Design the upright plate that forms the head of a small classroom robot. It stands on the robot's floor plate. From the middle of its lower edge, x sideways and z up in mm, it takes M3 screws for:
- two brackets behind it, 25.5 high: (±35, 7.5), (±35, 21.5)
- nose and jaw: (±7, 14.5)
- eye pillars: (±21, 77.5), (±49, 77.5)
- ears, fixed behind: (±49, 98.5), (±56, 91.5)

The ears must show past the head's upper corners. A lamp plug of 5.9 by 4.3 has to pass through behind each eye, a 42 disc centred at (±35, 77.5), and the opening must stay hidden. Tyres turn 94 to each side, and there is 141 of height. Children lean on the top edge with 20 N. Spare holes follow our 7 mm grid. Yearly need: 500, without moulds.

Leaning on the top edge makes this a thin column, so buckling sets the thickness. I take 2.5 mm acrylic, laser-cut. The top row of holes leaves 51 mm of material. Taken over the whole 94.5 mm above the brackets, that gives π² × 3000 × 66 / (4 × 94.5²) = 55 N, against 20 N.

The plate is 169 mm wide, which leaves 9.5 mm to each tyre, and 120 mm high. Both top corners are cut at 45°. The slope passes 6 mm outside the ear screws, so the ears are held well and still show.

Behind each eye a slot of 5 by 12 mm joins two grid holes. It passes the lamp's plug and lies wholly behind the disc. The 3.3 mm holes fill the odd columns, with a double band along the sides, slopes and top. The forehead has a 16 mm hole with two small ones below it.

The part in build123d (millimetres):

```python
"""Face plate, drawn lying on its back: Y is the brief's z, up from the lower edge, and Z runs from the back to the front."""

import math
from build123d import *

PITCH = 7
HOLE_D = 3.3
PANEL_T = 2.5  # face and base
CORNER_R = 2.5
PANEL_W, PANEL_H, PANEL_CUT = 169, 120, 48.5
PANEL_ROWS, PANEL_COLUMNS = 16, 11  # columns on each side of the middle
PANEL_MARGIN = (PANEL_H - (PANEL_ROWS - 1) * PITCH) / 2
FOREHEAD_D, FOREHEAD_ROW = 16, 13.5
CASTER_PCD = 21  # circle of the three screws of the robot's ball caster, used again round the forehead hole
EYE_X, EYE_ROW = 5 * PITCH, 10
LEAD_SLOT_W = 5  # joins two holes of the face behind each eye, and passes the lamp's plug


def panel_y(row):
    """Distance of a row of holes from the panel's long edge."""
    return PANEL_MARGIN + row * PITCH


def polar(radius, angle):
    return radius * math.cos(math.radians(angle)), radius * math.sin(math.radians(angle))


PANEL_OUTLINE = [(-PANEL_W / 2, 0), (PANEL_W / 2, 0), (PANEL_W / 2, PANEL_H - PANEL_CUT), (PANEL_W / 2 - PANEL_CUT, PANEL_H),
                 (PANEL_CUT - PANEL_W / 2, PANEL_H), (-PANEL_W / 2, PANEL_H - PANEL_CUT)]


def panel_grid():
    """Column and row of each hole: the odd columns, and a double band round the sides, slopes and top."""
    for row in range(PANEL_ROWS):
        last = min(PANEL_COLUMNS, PANEL_ROWS + 4 - row)
        for column in range(-last, last + 1):
            if column % 2 or row == 0 or row >= PANEL_ROWS - 2 or abs(column) >= last - 1:
                yield column, row


def caster_holes(row):
    """The three holes of a caster's circle; in the face, the first is a hole of the grid."""
    return [(x, panel_y(row) + y) for x, y in (polar(CASTER_PCD / 2, angle) for angle in (90, 210, 330))]


def panel_holes(bare_rows, *left_out):
    """The grid without the middle of bare_rows, and without the holes named by column and row."""
    return [(column * PITCH, panel_y(row)) for column, row in panel_grid() if (abs(column) > 1 or row not in bare_rows) and (column, row) not in left_out]


FACE_HOLES = panel_holes((13, 14)) + caster_holes(FOREHEAD_ROW)[1:]


def perforated(outline, holes, thickness):
    with BuildPart() as plate:
        with BuildSketch() as sketch:
            Polygon(*outline, align=None)
            fillet(sketch.vertices(), CORNER_R)
            with Locations(*holes):
                Circle(HOLE_D / 2, mode=Mode.SUBTRACT)
        extrude(amount=thickness)
    return plate.part


with BuildPart() as face:
    add(perforated(PANEL_OUTLINE, FACE_HOLES, PANEL_T))
    with Locations((0, panel_y(FOREHEAD_ROW))):
        Hole(FOREHEAD_D / 2)
    with BuildSketch(), Locations((0, panel_y(EYE_ROW - 0.5))), GridLocations(2 * EYE_X, 1, 2, 1):
        SlotCenterToCenter(PITCH, LEAD_SLOT_W, rotation=90)
    extrude(amount=PANEL_T, mode=Mode.SUBTRACT)

result = face.part
```
